- Closes the right side of a floor-standing microbiological safety cabinet and carries the fittings along its front edge.
- Datum: the shell's lower rear edge; x forward, h up, y from mid-width. The front plane starts at x 755 mm and leans back 9°.
- Back, roof (top at h 1,325), filter deck and trough end at y 650 and must join airtight.
- A window recess opens outward. Its lining lies at x 255, at h 12, and 16 mm behind the front plane; its ceiling is at h 798.5.
- On the front plane a foam seal covers y 600 to 616.5 and a window guide y 618 to 651.5.
- M4 screws enter there at y 608 (858, 988 and 1,118 mm up the slope) and y 640 (22, 704, 736 and 1,228).
- A gas strut pushes down the slope at 720 mm with an estimated 195 N.
- Wiped with 70% ethanol. 300 a year.

The part is an airtight wall and a mounting face at once, so I make both from one sheet: 1.5 mm steel, laser-cut, bent, welded into the shell and powder-coated.

- **Front face.** The sheet turns 90° inward and ends at y 600. These 51.5 mm hold the 16.5 mm seal, a 1.5 mm gap and the 33.5 mm guide side by side.
- **Outline.** With the fold, the part is 755 mm deep at the foot and 545 mm at the top, following the 9° lean.
- **Window opening.** It is 786.5 mm high, 482 mm wide at the bottom and 357 mm at the top. Its edges meet the recess lining, so they can be welded to it all round. A 16 mm strip stays between opening and front plane and ties the front face to the wall.
- **Threads.** Sheet of 1.5 mm would hold only two turns of an M4 thread. Seven 5.4 mm holes take pressed-in nuts instead. These nuts are open right through, so the wall is airtight only once their screws are set in thread sealant.

CAD program (OpenSCAD, mm):

```openscad
// Right side.

$fn = 96;

WIDTH = 1303;
TOP = 1325;
SHEET = 1.5;
SIDE = WIDTH / 2;
CHAMBER = 600;
LEAN = 9;
FRONT_X = 755;
DECK = 800;
RECESS_X = 255;
RECESS_SILL = 12;
POST = 16;
GUIDE_Y = 640;
PANEL_UP = 988;
LUG_UP = 720;
CLINCH = 5.4;

// Places on the sloped front: across, and up the face.
RIGHT_ROW = [for (n = [-1, 0, 1]) [608, PANEL_UP + 130 * n]];
GUIDE_SCREWS = [for (s = [22, 1228]) [GUIDE_Y, s]];
LUG_SCREWS = [for (k = [-1, 1]) [GUIDE_Y, LUG_UP + k * 16]];

edge = 2 * SHEET;
length = TOP / cos(LEAN) - 2;

// The point of the sloped front at a height, or of a plane that far out of it.
function front(h, out = 0) = [FRONT_X - h * tan(LEAN) + out / cos(LEAN), h];

function arc(centre, r, from, to) =
    [for (i = [0 : $fn / 4])
        let (a = from + (to - from) * i / ($fn / 4))
        centre + r * [cos(a), sin(a)]];

// A frame on the sloped front: x across, y up the face, z out of it.
module on_front() {
    translate([FRONT_X, 0, 0])
        rotate([0, -LEAN, 0])
            rotate([90, 0, 90])
                children();
}

// A flat of sheet with an outline in x and z, centred on y.
module flat(outline, t = SHEET, y = 0) {
    translate([0, y, 0])
        rotate([90, 0, 0])
            linear_extrude(t, center = true)
                polygon(outline);
}

// The flange along the front, bent to an inside radius of one thickness.
module flange() {
    bend = [SIDE - 2 * SHEET, -2 * SHEET];
    on_front()
        translate([0, length, 0])
            rotate([90, 0, 0])
                linear_extrude(length - 1)
                    polygon(concat(
                        [[CHAMBER, 0]],
                        arc(bend, 2 * SHEET, 90, 0),
                        [[SIDE, -2 * edge], [SIDE - SHEET, -2 * edge]],
                        arc(bend, SHEET, 0, 90),
                        [[CHAMBER, -SHEET]]
                    ));
}

module pierce(places, d, depth = 8) {
    on_front()
        for (place = places)
            translate(place)
                cylinder(d = d, h = 2 * depth, center = true);
}

difference() {
    union() {
        flat([[0, 0], front(0, -edge), front(TOP, -edge), [0, TOP]], y = SIDE - SHEET / 2);
        flange();
    }
    flat([
        [RECESS_X, RECESS_SILL],
        front(RECESS_SILL, -POST),
        front(DECK - SHEET, -POST),
        [RECESS_X, DECK - SHEET]
    ], 4, SIDE);
    pierce(concat(RIGHT_ROW, GUIDE_SCREWS, LUG_SCREWS), CLINCH);
}
```
